Two links of a robot arm turn against each other across an open seam, and this part closes it against water and dirt.

Datum: the joint's axis, with z = 0 on the flat face of the first link's plate.
- On that face a shoulder 252 mm in diameter and 2 mm high stands inside the seam.
- The other link's flat, painted rim faces it at z = 3, from 250 to 264 mm diameter. At one place a groove cuts 1 mm into the rim from outside.
- Movement: up to half a turn each way, at 80° a second.
- The arm is hosed down from outside every day; oil seals lie further in.
- Friction must stay low, because the joint senses light touches.
- 800 pieces a year.

Low friction calls for a thin lip that only just touches. I mould the ring in NBR with a flat foot and a slanted lip about 1 mm thick. Free, the lip reaches z = 3.4, so the rim bends it back by 0.4 mm.

The lip leans outward. Water that enters the seam gets behind it and presses it harder onto the rim, while in dry running it stays light.

The foot's 252.2 mm bore slips over the shoulder, which centres it, and the foot is bonded to the plate. At its widest the lip measures 261 mm. That keeps it 0.5 mm inside the bottom of the groove, so it never runs over an edge.

A section this small and continuous can't be cut from sheet. A simple compression mould gives it in one piece, without a joint in the lip.

CAD program (FreeCAD, mm):

```python
"""Face seal 58."""

import FreeCAD as App
import Part
from FreeCAD import Vector

SEAM = 3  # gap between two links, closed by a face seal
LIP = 0.4  # by which a seal's lip is bent back where it runs
PILOT = 2  # length of the pilots between a joint's rings
GEAR_58 = {"skin": 264}


def section(corners):
    """A half section, (diameter, z), as a face in the XZ plane."""
    points = [Vector(d / 2, 0, z) for d, z in corners]
    return Part.Face(Part.makePolygon(points + points[:1]))


def face_seal_section(g):
    """From the bore round the foot, which is bonded to the gear plate, to the lip's edge, and back over the top."""
    skin = g["skin"]
    bore = skin - 12 + 0.2
    return [(bore, 0), (skin - 6.1, 0), (skin - 6, 1.4), (skin - 3, SEAM - LIP), (skin - 4, SEAM + LIP), (skin - 8, PILOT), (bore + 0.1, PILOT)]


g = GEAR_58

seal = section(face_seal_section(g)).revolve(Vector(0, 0, 0), Vector(0, 0, 1), 360)

result = seal
Part.show(result)
```
